- Job: carry 30 A from a crimped cable into the mating socket of a solar connector, for 25 years at up to 85 °C.
- All positions are in mm from the cable end.
- Cable: 4 to 6 mm² conductor, stripped 8. The crimp dies take a closed barrel, 5.0 outside.
- It is pushed in cable end last, through a 6.2 guide bore, and stops on a wall at 11.4 with a 4.2 hole.
- Six steel leaves, closing to 5.0 diameter, must snap behind a face at 9.0 and hold 50 N. Nothing else may catch them.
- The socket takes a 4.0 pin through a 4.16 opening. Its springs, 3.75 across, touch at 20.8, and the full diameter must reach 24.3 or beyond.
- Finger protection allows no metal beyond 25.5.
- 1,000,000 a year.

Copper ETP carries the current, and silver plating keeps the sliding face low in resistance. At this volume, cold heading from wire makes the stepped shape with little scrap.

The barrel is 5.0 mm outside, with a 3.5 x 8 mm bore. Its section is π(2.5² - 1.75²) = 10 mm², more than the largest conductor. The bore's mouth is flared to gather the strands.

One collar, 6.0 mm across and 1 mm long, starts at 9.0 mm. It stands 0.5 mm above the barrel, so the leaves have a single square face to catch. Ahead of it, a cone down to 5.0 mm spreads the leaves on the way in. The cone ends at 11.2 mm in a shoulder that meets the wall after 0.2 mm of play.

The pin is solid, 4.0 mm thick, at 30 / 12.6 = 2.4 A/mm². It ends at 25.3 mm with a 0.8 mm round, so the full diameter reaches 24.5 mm.

The part in OpenSCAD (millimetres):

```openscad
// Pin contact.

$fn = 96;

BLEND = 0.3;
LEAD_IN = 0.4;
BODY = 40.5;
TAIL_Z = 4;
PIN_RECESS = 11.2;

// closed crimp barrel, IEC 60352-2, for 4 to 6 mm2
CRIMP = 8;
CRIMP_R = 2.5;
WIRE_R = 1.75;

// the only face that the retainer can catch
COLLAR = [9, 10];
COLLAR_R = 3;
RAMP_END = 11.2;

// PV male: pin 4
PIN_R = 2;
PIN_ROUND = 0.8;
PIN_STOP_R = 2.5;
PIN_END = BODY - PIN_RECESS - TAIL_Z;

// A solid of revolution through [r, z], closed to the axis at both ends.
module turned(outline) {
    rotate_extrude()
        polygon(concat(
            [[0, outline[0][1]]],
            outline,
            [[0, outline[len(outline) - 1][1]]]
        ));
}

CRIMP_OUTLINE = [
    [WIRE_R - BLEND, CRIMP],
    [WIRE_R, CRIMP - BLEND],
    [WIRE_R, LEAD_IN],
    [WIRE_R + BLEND, 0],
    [CRIMP_R, 0]
];
COLLAR_OUTLINE = [
    [CRIMP_R, COLLAR[0]],
    [COLLAR_R, COLLAR[0]],
    [COLLAR_R, COLLAR[1]]
];
PIN_OUTLINE = [[PIN_STOP_R, RAMP_END], [PIN_R, RAMP_END]];

// Rounded tip of the pin
TIP_OUTLINE = [
    for (i = [0 : 24])
        let (a = i * 90 / 24)
        [PIN_R - PIN_ROUND + PIN_ROUND * cos(a), PIN_END - PIN_ROUND + PIN_ROUND * sin(a)]
];

turned(concat(CRIMP_OUTLINE, COLLAR_OUTLINE, PIN_OUTLINE, TIP_OUTLINE));
```
